If a robot's shoulder overruns at full speed, this piece has to be the thing that gets spoiled. It lies between a horn on the cast turret and a lug on the swinging arm, centred 146 mm from the shoulder's axis.

- The horn's face is about 30 mm wide. When the lug arrives it is 33 mm away, and a 3 mm rubber pad takes up part of that. The pad plugs into the free end.
- The seat beneath is flat, with one M5 thread 7 mm from the horn. That screw must not carry the blow.
- The drive can lean on the stop with 3000 N m; nothing may yield then.
- A crash brings 430 J. The force should stay near 45 kN, to spare the castings.

It must be renewable with a hex key. 300 a year, plus spares.

The piece must hold 3000 / 0.146 = 20.5 kN and then fold at a steady force. A short square tube loaded endwise does both. Extruded 6063-T6 is ductile and comes ready in this section, so each piece is only sawn, drilled, milled and painted.

A 25 × 25 × 3 mm tube has 264 mm² of metal. 6063-T6 yields at 170 MPa at the least and typically at about 215 MPa, so the full section yields at 45 to 57 kN. The screw's two slots leave 219 mm², so the tube folds there at about 37 to 47 kN, still well above the drive's push. At 37 to 47 kN, 430 J shorten it by 9 to 12 mm of its 30 mm length. With round holes instead, typical metal could push with 57 kN once the folding spread past them, a quarter more than the castings should see. The slots carry the thinner section along the folding length and keep that down to about 47 kN.

The end stands flat on the horn, so the load goes straight into the casting. One M5 screw holds the tube down through a 5.5 mm wide slot in the lower wall. A 9.5 mm wide slot above it lets the screw head and key through. The open far end takes the pad's plug.

Both slots run 12 mm from the screw toward the free end, to spare the screw in a crash. A round lower hole would leave it 0.25 mm all round, but the tube shortens by 9 to 12 mm, so the wall would run into the screw, and a round upper hole could close over its head and shut out the key. The screw sits at the horn's end of the slots, so the tube can't slide away from the horn.

The part in CadQuery (millimetres):

```python
"""J2 crush tube. Along -x from the horn. One screw, put in through the outer wall, keeps it in place; its slots let the tube fold without striking it."""

import cadquery as cq

CLEAR = {3: 3.4, 4: 4.5, 5: 5.5, 6: 6.6, 8: 9, 10: 11, 12: 13.5}
HEAD = {3: 5.5, 4: 7, 5: 8.5, 6: 10, 8: 13, 10: 16, 12: 18}
CRUSH_W, CRUSH_WALL, CRUSH_LENGTH, CRUSH_SCREW = 25, 3, 30, -7
CRUSH_FOLD = 12  # the most that a crash shortens it


def slot(part, d, low, high):
    """From the screw toward the free end, off the part that is being built."""
    return part.cut(
        cq.Workplane("XY", origin=(CRUSH_SCREW - CRUSH_FOLD / 2, 0, low))
        .slot2D(CRUSH_FOLD + d, d)
        .extrude(high - low)
    )


CRUSH_ACCESS = HEAD[5] + 1

bore = CRUSH_W - 2 * CRUSH_WALL
part = (
    cq.Workplane("YZ", origin=(-CRUSH_LENGTH, 0, CRUSH_W / 2))
    .rect(CRUSH_W, CRUSH_W)
    .rect(bore, bore)
    .extrude(CRUSH_LENGTH)
)
part = slot(part, CLEAR[5], -1, CRUSH_W / 2)
part = slot(part, CRUSH_ACCESS, CRUSH_W / 2, CRUSH_W + 1)

result = part
```
